600 a year of a pivot that carries the end of a levelling rod beside a robot's arm.

Interfaces, measured out from the flat face that it stands on:
- Support: a machined land 36 mm across, with a 16 mm bore 6.5 deep. On one of the two supports in each robot the land is the floor of a recess, as wide as the land and 8.5 deep. From the bore a 9 mm hole, countersunk to 17.9 at its far end, leads on to the back, which is 17.5 mm behind the land at most and has to stay flush.
- Rod end: a ball with a 16 mm bore, 21 wide, its middle 27 out. The ball's end faces are 19.4 mm across; the eye round it is 15 wide.
- Outward there is room to 60.

Load: 8 kN across the pivot at the ball, when the arm hits a stop; under 1 kN in normal work. The ball must not turn on the pivot. The rod must come off without disturbing the support.

The load works on a lever. 8 kN at 27 mm is 216 N m at the support, so a wide foot matters more than a thick pin. I turn it from C45 with a collar 34 mm across, inside the 36 land. A countersunk M8 from the back pulls it down. Some 20 kN about the edge of the collar's face, 16.5 mm out inside its chamfer, resists 330 N m. A 6 mm spigot in the bore centres it.

The neck is 20 mm, 19 at its chamfered end, which backs nearly all of the ball's 19.4 mm face. It ends at 16.5 and so puts the ball's middle at 27. Where the pin steps down to 16 mm, 8 kN at 10.5 mm gives 84 N m and about 210 MPa, within what C45 bears.

The seat ends 0.5 short of the ball's far face, so an M12 nut on a washer clamps the ball and not the pin. The thread ends at 56. Taking off that nut frees the rod alone, but only if the pin stands still. The collar's friction, 20 kN by 0.15 at 13 mm, gives way at 39 N m, while the nut takes some 60, and undoing it could unscrew the pin from its M8. So the threaded end has a hexagon socket, 6 mm across flats and 5 deep, and a key in it holds the other 21 N m whenever the nut is tightened or undone. The socket's corners leave 1.4 mm of wall under the thread.

The model, in CadQuery:

```python
"""Short pin."""

import math
import cadquery as cq

LEAD_IN = 0.5
PITCH = {3: 0.5, 4: 0.7, 5: 0.8, 6: 1, 8: 1.25, 10: 1.5, 12: 1.75, 16: 2}
DRILL_POINT = 140


def turn(profile):
    """Revolves a half section of (radius, height) about z."""
    return cq.Workplane("XZ").polyline(profile).close().revolve(360, (0, 0), (0, 1))


def steps(*rows, edge=LEAD_IN):
    """A stepped contour of (radius, height) from rows of (diameter, from, to), each outer corner chamfered."""
    points = []
    for k, (d, a, b) in enumerate(rows):
        first, last = k == 0 or rows[k - 1][0] < d - 2 * edge, k == len(rows) - 1 or rows[k + 1][0] < d - 2 * edge
        points += [(d / 2 - edge, a), (d / 2, a + edge)] if first else [(d / 2, a)]
        points += [(d / 2, b - edge), (d / 2 - edge, b)] if last else [(d / 2, b)]
    return points


def tapped(d, depth):
    """The cutter of a threaded hole, rising from z = 0. d is its major diameter and the tap drill goes three pitches further."""
    core = round(d - PITCH[d] + 0.01, 1)
    drilled = depth + 3 * PITCH[d]
    point = core / 2 / math.tan(math.radians(DRILL_POINT / 2))
    return turn([(0, 0), (d / 2, 0), (d / 2, depth), (core / 2, depth), (core / 2, drilled), (0, drilled + point)])


BALL_BORE = 16
BALL_W = 21
PIN_SPIGOT = 6
PIN_COLLAR = 34
SHORT_PIN = 16.5
PIN_NUT = 12
PIN_THREAD_L = 19
PIN_KEY, PIN_KEY_DEEP = 6, 5  # a hexagon socket in the threaded end, for the key that holds the pin while its nut is turned


def rod_pin(standoff):
    """z runs out from the face that the collar bears on."""
    ball_end = standoff + BALL_W - 0.5
    top = ball_end + PIN_THREAD_L
    outer = steps(
        (BALL_BORE - 0.02, -PIN_SPIGOT, 0),
        (PIN_COLLAR, 0, 11),
        (20, 11, standoff),
        (BALL_BORE - 0.02, standoff, ball_end),
        (PIN_NUT, ball_end, top),
    )
    socket = (
        cq.Workplane("XY", origin=(0, 0, top))
        .polygon(6, PIN_KEY / math.cos(math.pi / 6))
        .extrude(-PIN_KEY_DEEP)
    )
    return turn(outer + [(0, top), (0, -PIN_SPIGOT)]).cut(socket)


PIN_HOLE = tapped(8, 18).translate((0, 0, -PIN_SPIGOT))

pin = rod_pin(SHORT_PIN).cut(PIN_HOLE)

result = pin
```
